Where a robot's forearm rolls, a fixed ring must hold the outer ball bearing and keep the grease in; all distances here run forward from the flat front of the elbow, which has eight M5 threads on Ø138 and is 164 mm high and, between its flat sides, 160 mm wide. On that face lies a reducer flange of Ø115 × 9 mm, true to the axis, the bearing's Ø100 outer ring stands from 33 to 43 mm and must be free to slide along its seat, a shaft seal of Ø120 × 12 mm goes in front of it, and the rolling forearm begins at 57 mm. The bearing presses sideways with about 3 kN at rest and up to 10 kN in a hard stop, grease has to go in and out from the side, and 200 are wanted a year.

Bearing, seal and reducer must share one axis. A ring turned from thick aluminium tube gives that directly and needs no pattern.

It is 162 mm across and 56 mm long, so the forearm passes 1 mm in front. Over the elbow's flat sides it stands out by 1 mm, which does no harm. At the back a Ø115 bore fits over the reducer's flange and centres the ring. Next comes the bearing's seat, Ø100 with 0.02 mm of play, from 30 to 44 mm, so that the bearing can slide. The seal's Ø120 seat fills the last 12 mm. The back face is set on the elbow with liquid sealant, as grease would creep out through a dry joint.

The screws have to pass between the seal and the outside. On Ø138 their 10 mm counterbores leave 4 mm of metal towards the seal and 7 mm outside. I sink them 36 mm deep, so M5 × 30 screws hold the ring.

Two M6 ports on opposite sides, 26 mm from the elbow, let grease in above and out below. A 3 mm notch in the front face marks the roll's zero. The outside is painted.

CAD program (build123d, mm):

```python
"""Roll housing. z runs forward from the elbow's front face, and +y points down."""

import math
from collections import namedtuple
from build123d import *

SHOULDER_X, SHOULDER_Z = -170, 385
ARM_LENGTH = 630
LEAD = 0.5  # lead-in chamfer of seats, spigots and shaft ends
SLIP = 0.02
END_FLOAT = 1
DRILL_POINT = 140
PITCH = {3: 0.5, 4: 0.7, 5: 0.8, 6: 1, 8: 1.25, 10: 1.5, 12: 1.75, 36: 1.5}
CORE = {3: 2.5, 4: 3.3, 5: 4.2, 6: 5, 8: 6.8, 10: 8.5, 36: 34.5}
CLEAR = {3: 3.4, 4: 4.5, 5: 5.5, 6: 6.6, 8: 9, 10: 11, 12: 14}
SINK = {3: 6.5, 4: 8, 5: 10, 6: 11, 8: 14, 10: 18, 12: 25}
NOTCH = (3, 4, 26)  # width, depth and run of a zero notch: at 0 a 3 mm blade drops into those on both sides of a joint
DRUM_R = 169
DRUM_TOP = 169
J4_OD = 115
SKIRT_Z = 172
BARREL_FAR = 92
J2_SEAT_Y = 56
HUB2_R = 104
ARM_NEAR = 95
FLAT_Y = 80
BOSS_R = 82
BOSS_FAR = FLAT_Y
J3_SEAT_Y = 62
ROLL_R, ROLL_LENGTH, ROLL_PCD, ROLL_BEARING, ROLL_SEAL = 81, 56, 138, (80, 100, 10), (100, 120, 12)
HUB_FACE = 66
NECK_R = 74
NECK_LIP = HUB_FACE - ROLL_LENGTH - 1
NOSE_D = 57
NOSE_END = 33


def sin(a):
    return math.sin(math.radians(a))


def cos(a):
    return math.cos(math.radians(a))


def polar(r, a):
    return r * cos(a), r * sin(a)


def facing(at, way):
    """A frame on a face, its z out of the metal."""
    return Location(Plane(at, x_dir=(0, 1, 0) if abs(way[0]) == 1 else (1, 0, 0), z_dir=way))


def ring(face, pcd, angles, start=0):
    angles = [start + 360 * k / angles for k in range(angles)] if isinstance(angles, int) else angles
    return [face * Pos(*polar(pcd / 2, a)) for a in angles]


def level(z):
    return Pos(0, 0, z)


def radial(face, r, angle):
    """A place on a face, its x pointing away from the middle."""
    return face * Rot(0, 0, angle) * Pos(r, 0)


FLIP = Rot(180, 0, 0)
NEAR = (0, -1, 0)
FAR = (0, 1, 0)
REAR = (1, 0, 0)
J2_SEAT = facing((SHOULDER_X, J2_SEAT_Y, SHOULDER_Z), FAR)
ARM_FACE = facing((0, ARM_NEAR, 0), NEAR)
J3_SEAT = facing((0, J3_SEAT_Y, 0), FAR)
J1_MARK_R, J2_MARK_R, J3_MARK_R, J4_MARK_R, J6_MARK_R = DRUM_R - 5, HUB2_R - 2, BOSS_R - 2, NECK_R - 0.5, NOSE_D / 2 - 0.5
NOTCHES = {
    "Base": [radial(level(DRUM_TOP), J1_MARK_R, 0)],
    "Turret": [radial(level(SKIRT_Z) * FLIP, J1_MARK_R, 0), radial(J2_SEAT * level(BARREL_FAR - J2_SEAT_Y), J2_MARK_R, 180)],
    "Upper arm": [radial(ARM_FACE, J2_MARK_R, 90), radial(ARM_FACE * Pos(ARM_LENGTH, 0), J3_MARK_R, -90)],
    "Elbow housing": [radial(J3_SEAT * level(BOSS_FAR - J3_SEAT_Y), J3_MARK_R, 0)],
    "Roll housing": [radial(level(ROLL_LENGTH), J4_MARK_R, 0)],
    "Neck": [radial(level(-NECK_LIP) * FLIP, J4_MARK_R, 0)],
    "J6 reducer housing": [radial(level(NOSE_END), J6_MARK_R, 0)],
    "Tool flange": [radial(FLIP, J6_MARK_R, 0)],
}
Screws = namedtuple("Screws", "m length grip places")
ROLL_SCREWS = Screws(5, 30, 20, ring(level(20), ROLL_PCD, 8, 22.5))
ROLL_PORT_ANGLES = (135, 315)  # outlet below and inlet above
ROLL_PLUGS = [Rot(0, 0, a) * facing((ROLL_R, 0, 26), REAR) for a in ROLL_PORT_ANGLES]
Holes = namedtuple("Holes", "kind places d depth through sink", defaults=(False, None))


def passing(screws, sink=0, frame=Pos(), wide=None):
    """Clearance holes for a set of screws."""
    return Holes("drilled", [frame * p for p in screws.places], CLEAR[screws.m], screws.grip, True, (wide or SINK[screws.m], sink) if sink else None)


def drilled_depth(h):
    """How deep the drill's full diameter goes in a blind hole."""
    return h.depth + {"tapped": 2 * PITCH.get(h.d, 1), "reamed": 1}.get(h.kind, 0)


def drill_size(h):
    return CORE[h.d] if h.kind == "tapped" else round(h.d - 0.2, 1) if h.kind == "reamed" else h.d


def revolved(points):
    with BuildPart() as solid:
        with BuildSketch(Plane.XZ):
            Polygon(*points, align=None)
        revolve(axis=Axis.Z)
    return solid.part


def cutter(h):
    """What one hole takes away."""
    r, core = h.d / 2, drill_size(h) / 2
    top = [(0, h.sink[1]), (h.sink[0] / 2, h.sink[1]), (h.sink[0] / 2, 0), (r, 0)] if h.sink else [(0, 0), (r + LEAD, 0), (r, -LEAD)] if h.kind == "bored" else [(0, 0), (r, 0)]
    if h.through or h.kind in ("bored", "milled"):
        return revolved([*top, (r, -h.depth), (0, -h.depth)])
    step = [(core, -h.depth), (core, -drilled_depth(h))] if core < r else []
    return revolved([*top, (r, -h.depth), *step, (0, -drilled_depth(h) - core / math.tan(math.radians(DRILL_POINT / 2)))])


def cut_holes(table):
    """Takes a table of holes out of the part that is being built."""
    for h in table.values():
        tool = cutter(h)
        add([p * tool for p in h.places], mode=Mode.SUBTRACT)


def contour(steps, inside=False):
    """The (radius, z) line of turned steps (diameter, from, to), with a lead-in at each outer corner."""
    out, points = -1 if inside else 1, []
    for k, (d, z0, z1) in enumerate(steps):
        r = d / 2
        first, last = (min(out * (d - steps[j][0]) / 2, LEAD) if j in range(len(steps)) else LEAD for j in (k - 1, k + 1))
        points += [(r - out * first, z0), (r, z0 + LEAD)] if first > 0 and d else [(r, z0)]
        points += [(r, z1 - LEAD), (r - out * last, z1)] if last > 0 and d else [(r, z1)]
    return [p for p, q in zip(points, [None, *points]) if not q or math.dist(p, q) > 1e-6]


def turned(outside, bore=None):
    return revolved(contour(outside) + contour(bore or [(0, outside[0][1], outside[-1][2])], True)[::-1])


def slot(a, b, r):
    with BuildSketch() as sketch:
        SlotCenterPoint(((a[0] + b[0]) / 2, (a[1] + b[1]) / 2), b, 2 * r)
    return sketch.sketch


def prism(sketch, z0, z1, frame=Pos()):
    return frame * level(z0) * Solid.extrude(sketch.face(), (0, 0, z1 - z0))


def cut_notches(piece):
    width, depth, run = NOTCH
    add([prism(slot((0, 0), (run, 0), width / 2), -depth, 0, p) for p in NOTCHES[piece]], mode=Mode.SUBTRACT)


ROLL_BEARING_Z = ROLL_LENGTH - ROLL_SEAL[2] - END_FLOAT - ROLL_BEARING[2]
ROLL_STEPS = [(2 * ROLL_R, 0, ROLL_LENGTH)]
ROLL_SEAL_Z = ROLL_LENGTH - ROLL_SEAL[2]
ROLL_BORE = [(J4_OD, 0, ROLL_BEARING_Z - 3), (ROLL_BEARING[1] + SLIP, ROLL_BEARING_Z - 3, ROLL_SEAL_Z), (ROLL_SEAL[1], ROLL_SEAL_Z, ROLL_LENGTH)]
ROLL_HOLES = {"screw holes": passing(ROLL_SCREWS, ROLL_LENGTH - ROLL_SCREWS.grip), "grease ports": Holes("tapped", ROLL_PLUGS, 6, ROLL_R - J4_OD / 2 + 1, True)}

with BuildPart() as housing:
    add(turned(ROLL_STEPS, ROLL_BORE))
    cut_holes(ROLL_HOLES)
    cut_notches("Roll housing")

result = housing.part
```
